- End wall of an enclosed clean-room axis, and the connection for its exhaust line (5 mbar below room pressure).
- Datum: x from the centre plane, z from the mounting face.
- It lies on the flush end of the body: base 96 wide at z 0, 98 at z 1, 102 from z 6.5 to z 13, then 100; covers 108 wide from z 20.5 to z 60, top corners rounded 5.5.
- Bracket behind it: M6 thread, 13.5 deep, at x −9, z 11.5; air way at x −31, z 37, opened to 14 mm for its first 5 mm.
- Covers: M4 threads, 10 deep, at x ±49, z 55.
- Fitting: G1/4 male elbow, stud 7 to 13 long, at the air way.
- People wipe and pass this end: no proud edges or screw heads.
- 600 a year.

8 mm of 6061-T6 plate gives the G1/4 port eight millimetres of full thread. With the 5 mm recess behind it, a 13 mm stud still fits. A thinner plate would need a boss. Profile, pockets and thread are milled from one side; the second set-up only faces off the carrier.

The outline follows the body 0.5 inside its edges (1 at the mounting face), 107 wide at the covers and 101 at the base, so small errors of position leave no edge standing out. Only in the groove between base and covers, z 13 to 20.5, does it stand 0.5 past the base.

The M4 heads lie in corner pockets 4.5 deep, 0.5 below the face, with 3.5 of metal under them. An M4 x 12 then reaches 8.5 into its 10 mm thread. The pockets run out through the corner, so a cutter clears them in one pass and they wipe clean. The M6 is countersunk flush.

The model, in build123d:

```python
"""End plate."""

from dataclasses import dataclass
from build123d import *

SIDE_X = 54
DECK_Z = 60
PORT_X, PORT_Z, PORT_R = 49, 55, 4  # screw ports in the covers' corners
END_T, END_X, END_Z, CORNER_DEPTH = 8, SIDE_X - 0.5, DECK_Z - 0.5, 4.5
END_SCREW_X, END_SCREW_Z, AIR_X, AIR_Z, G14 = -9, 11.5, -31, 37, 13.16
FRONT = (0, -1, 0)
BOTH = (-1, 1)
PITCH = {3: 0.5, 4: 0.7, 5: 0.8, 6: 1, G14: 1.337}
CORE = {3: 2.5, 4: 3.3, 5: 4.2, 6: 5, G14: 11.8}
CLEAR = {3: 3.4, 4: 4.5, 5: 5.5, 6: 6.6}
SUNK_HEAD = 2.24  # ISO 10642, times the thread


@dataclass
class Holes:
    """Like holes in one face: their mouths, the face's outward normal, size and depth."""
    name: str
    at: list
    up: tuple
    d: float
    depth: float
    kind: str = "drill"  # or tap, ream
    blind: bool = False
    sink: float = 0
    counterbore: tuple = None

    @property
    def pilot(self):
        """Diameter and depth of the drill that goes first."""
        d, more = {"drill": (self.d, 0), "ream": (round(self.d - 0.2, 1), 1), "tap": (CORE.get(self.d), 2 * PITCH.get(self.d, 0))}[self.kind]
        return d, self.depth + more * self.blind

    def places(self, above=0):
        return [Plane(p, z_dir=self.up).offset(above).location for p in self.at]


def tapped(name, at, up, m, depth, blind=True):
    return Holes(name, at, up, m, depth, "tap", blind)


def sunk(name, at, up, m, depth, under=0):
    return Holes(name, at, up, CLEAR[m], depth, sink=SUNK_HEAD * m + 2 * under)


def drill(*groups):
    for holes in groups:
        with Locations(*holes.places()):
            if holes.sink:
                CounterSinkHole(holes.d / 2, holes.sink / 2, holes.depth, 90)
            else:
                Hole(holes.d / 2, holes.depth)
            if holes.counterbore:
                Hole(holes.counterbore[0] / 2, holes.counterbore[1])
            if holes.blind:
                Hole(holes.pilot[0] / 2, holes.pilot[1])


def outline(corners):
    """A face from its corners, (u, v) or (u, v, radius)."""
    with BuildSketch() as sketch:
        Polygon(*[c[:2] for c in corners], align=None)
        for u, v, r in [c for c in corners if len(c) == 3]:
            fillet(sketch.vertices().sort_by_distance((u, v))[0], r)
    face = sketch.face()
    return face if face.normal_at().Z > 0 else -face


def mirrored(half):
    return half + [(-c[0], *c[1:]) for c in reversed(half)]


END_FLANK = [(END_X - 3, 7), (END_X - 3, 21, 1.5), (END_X, 21, 1.4), (END_X, END_Z, 5)]  # the 1.5 is an inside radius
END_OUTLINE = mirrored([(48.5, 1, 2.5)] + END_FLANK)
CORNER_POCKETS = [[(s * (PORT_X - PORT_R), PORT_Z - PORT_R, PORT_R), (s * (SIDE_X + PORT_R), PORT_Z - PORT_R),
                   (s * (SIDE_X + PORT_R), DECK_Z + PORT_R), (s * (PORT_X - PORT_R), DECK_Z + PORT_R)] for s in BOTH]
END_CORNERS = Holes("corner screws", [(s * PORT_X, -END_T, PORT_Z) for s in BOTH], FRONT, CLEAR[4], END_T)
END_HOLE = sunk("bracket screw", [(END_SCREW_X, -END_T, END_SCREW_Z)], FRONT, 6, END_T)
AIR_PORT = tapped("suction port", [(AIR_X, -END_T, AIR_Z)], FRONT, G14, END_T, False)  # G1/4 port

with BuildPart() as plate:
    with BuildSketch(Plane.XZ):
        add(outline(END_OUTLINE))
    extrude(amount=END_T)
    with BuildSketch(Plane.XZ.offset(END_T)):
        add([outline(pocket) for pocket in CORNER_POCKETS])
    extrude(amount=-CORNER_DEPTH, mode=Mode.SUBTRACT)
    drill(END_CORNERS, END_HOLE, AIR_PORT)

result = plate.part
```
